We need 800 pivot pins a year for the levelling links of a robot arm. Measure from the middle of the link's eye. The eye is 66 mm wide and holds two tapered roller bearings of 35 mm bore, whose inner rings end at 22 mm on either side. Between these rings sits a spacer of about 8 mm, ground to fit each pair, which keeps the clamping pull off the rollers. On the free side a 45 mm shaft seal runs between 25.5 and 32.5 mm. On the other side a spacer bridges the gap to a lug, which reaches from 36 to 102 mm and is bored 35 mm; only this lug supports the pin. A plate on the lug's back will draw the pin tight. The link pulls with 1.9 kN, and with up to 4.3 kN in hard stops, amid carton dust.

Held on one side only, the pin is a short cantilever. At the lug's face 4.3 kN acts on a lever of 36 mm, which gives 155 N m and 37 MPa in a 35 mm shank. Quenched and tempered 42CrMo4 takes that for life, and it also hardens well where the seal runs.

The pin is turned in three steps. The 35 mm shank is 120 mm long. A 45 mm collar, 12 mm long, presses on the free bearing and is the seal's track, hardened and ground with a lead-in for the lip. A head of 84 × 6 mm stands 1 mm off the eye and shields the seal from dust.

The shank ends 4 mm inside the lug's back. Two M8 threads in its end let the plate pull it, so that collar, inner rings, both spacers and lug are clamped in one line.

The model, in build123d:

```python
"""Lug pin."""

import math
from collections import namedtuple
from build123d import *

STOCK = 4
PITCH = {3: 0.5, 4: 0.7, 5: 0.8, 6: 1, 8: 1.25, 10: 1.5, 12: 1.75, 16: 2, 20: 2.5}
TAP_DRILL = {3: 2.5, 4: 3.3, 5: 4.2, 6: 5, 8: 6.8, 10: 8.5, 12: 10.2, 16: 14, 20: 17.5}
DRILL_POINT = 118
LEAD_IN = 0.8
PLAY = 0.04
CLOSE_PLAY = 0.02
RING_ROOM = 3.75
Pivot = namedtuple("Pivot", "bore outside width shoulder collar seal_d seal")
ROD = Pivot(bore=35, outside=62, width=18, shoulder=56, collar=45, seal_d=65, seal=7)  # 32007
SEAL_SUNK = 0.5
SEAL_GAP = 3.5
TRACK_NOSE = 1.5
TRACK_NOSE_ANGLE = 25
PIN_HEAD = 84
EYE_HALF = 33
LUG_IN = -148
LUG_OUT = -214
ROD_GAP = 3
X, Y, Z = Vector(1, 0, 0), Vector(0, 1, 0), Vector(0, 0, 1)


def along(at, way):
    """A plane at a point, whose normal points that way."""
    way = Vector(way)
    return Plane(at, x_dir=Y if abs(way.X) > 1e-6 and abs(way.Y) < 1e-6 else X, z_dir=way)


def corners_of(w, h, r=None, at=(0, 0)):
    return [(at[0] + i * w / 2, at[1] + j * h / 2, *([] if r is None else [r])) for i, j in ((-1, -1), (1, -1), (1, 1), (-1, 1))]


def outline(corners, plane=Plane.XY):
    """A sketch of straight lines through corners (u, v) or (u, v, radius)."""
    points, runs = [Vector(*c[:2]) for c in corners], []
    for k, corner in enumerate(corners):
        p, radius = points[k], corner[2] if len(corner) > 2 else 0
        back, on = (points[k - 1] - p).normalized(), (points[(k + 1) % len(points)] - p).normalized()
        half = math.radians(back.get_angle(on)) / 2
        runs.append([p + back * radius / math.tan(half), p + (back + on).normalized() * (radius / math.sin(half) - radius), p + on * radius / math.tan(half)] if radius else [p])
    edges = []
    for run, following in zip(runs, runs[1:] + runs[:1]):
        edges += [Edge.make_three_point_arc(*run)] if len(run) == 3 else []
        edges.append(Edge.make_line(run[-1], following[0]))
    face = Face(Wire(edges))
    return plane * (face if face.normal_at().Z > 0 else -face)


def turned(profile, plane=Plane.XY):
    """A profile of (radius, height) or (radius, height, fillet), revolved about a plane's normal."""
    with BuildPart() as part:
        revolve(outline(profile, Plane(plane.origin, x_dir=plane.x_dir, z_dir=-plane.y_dir)), Axis(plane.origin, plane.z_dir))
    return part.part


def chamfered(profile, size=LEAD_IN):
    """A turned profile with a lead-in on each outside corner."""
    points, broken = [Vector(*p) for p in profile], []
    turn = sum(a.cross(b).Z for a, b in zip(points, points[1:] + points[:1]))
    for k, p in enumerate(points):
        a, b = (p - points[k - 1]).normalized(), (points[(k + 1) % len(points)] - p).normalized()
        broken += [p - a * size, p + b * size] if p.X and a.cross(b).Z * turn > 0 and abs(a.dot(b)) < 0.01 else [p]
    return [(p.X, p.Y) for p in broken]


def rod(d, z0, z1, plane=Plane.XY, bore=0):
    return turned([(bore / 2, z0), (d / 2, z0), (d / 2, z1), (bore / 2, z1)], plane)


Cut = namedtuple("Cut", "kind plane size depth points cored above beside", defaults=(0, ((0, 0),), 0, 0, 0))
FITS = ("bore", "seat", "ear")


def cutter(cut):
    """The room that one machined feature leaves, about its own origin."""
    if isinstance(cut.size, tuple):
        return Solid.extrude(outline(corners_of(*cut.size)), Z * (STOCK + 1))
    r, slope = cut.size / 2, math.tan(math.radians(90 - DRILL_POINT / 2))
    if cut.kind == "face":
        return rod(cut.size, 0, cut.above or STOCK + 1)
    if cut.kind == "tap":
        core, end = TAP_DRILL[cut.size] / 2, cut.depth + 3 * PITCH[cut.size]
        return turned([(0, 0), (r, 0), (r, -cut.depth), (core, -cut.depth), (core, -end), (0, -end - core * slope)])
    if cut.kind in ("drill", "ream"):
        return turned([(0, cut.above), (r, cut.above), (r, -cut.depth), (0, -cut.depth - r * slope)])
    if cut.kind == "groove":
        return rod(cut.size + 2 * RING_ROOM, -cut.depth, 0, bore=cut.size)
    if cut.kind in FITS:
        return turned([(0, 0), (r + LEAD_IN, 0), (r, -LEAD_IN), (r, -cut.depth), (0, -cut.depth)])
    return rod(cut.size, -cut.depth, cut.above)


def machine(cuts):
    """Cuts the machined features out of the part that is being built."""
    for cut in cuts:
        tool = cutter(cut)
        add([cut.plane.location * Pos(*point) * tool for point in cut.points], mode=Mode.SUBTRACT, clean=False)


def cone_depth(pivot):
    """How far a cone's outer face lies inside its eye."""
    return SEAL_SUNK + pivot.seal + SEAL_GAP


Round = namedtuple("Round", "profile cuts edge", defaults=((), LEAD_IN))


def stepped(z0, *steps, bore=0):
    """A profile that rises from z0 in steps of (diameter, up to z)."""
    heights = [z0, *(z for _, z in steps)]
    return [(bore / 2, z0), *((d / 2, z) for (d, top), low in zip(steps, heights) for z in (low, top)), (bore / 2, heights[-1])]


def with_tracks(profile, pivot, *tracks):
    """The profile with a lead-in for a seal's lip at the start of each track: (z, the way in which the track runs)."""
    r, profile = (pivot.collar - PLAY) / 2, list(profile)
    for z, way in tracks:
        k = profile.index((r, z))
        profile[k:k + 1] = [(r - TRACK_NOSE * math.tan(math.radians(TRACK_NOSE_ANGLE)), z), (r, z + way * TRACK_NOSE)][::way]
    return profile


ROD_RACE = EYE_HALF - cone_depth(ROD)
LUG_T = LUG_IN - LUG_OUT
LUG_BACK = -EYE_HALF - ROD_GAP - LUG_T
KEEPER_SCREWS = [(-9, 0), (9, 0)]
LUG_PIN = Round(with_tracks(stepped(LUG_BACK + 4, (ROD.bore - CLOSE_PLAY, ROD_RACE), (ROD.collar - PLAY, EYE_HALF + 1), (PIN_HEAD, EYE_HALF + 7)), ROD, (ROD_RACE, 1)),
                [Cut("tap", along((0, 0, LUG_BACK + 4), -Z), 8, 16, KEEPER_SCREWS)])
piece = LUG_PIN

with BuildPart() as part:
    revolve(outline(chamfered(piece.profile, piece.edge), Plane.XZ))
    machine(piece.cuts)

result = part.part
```
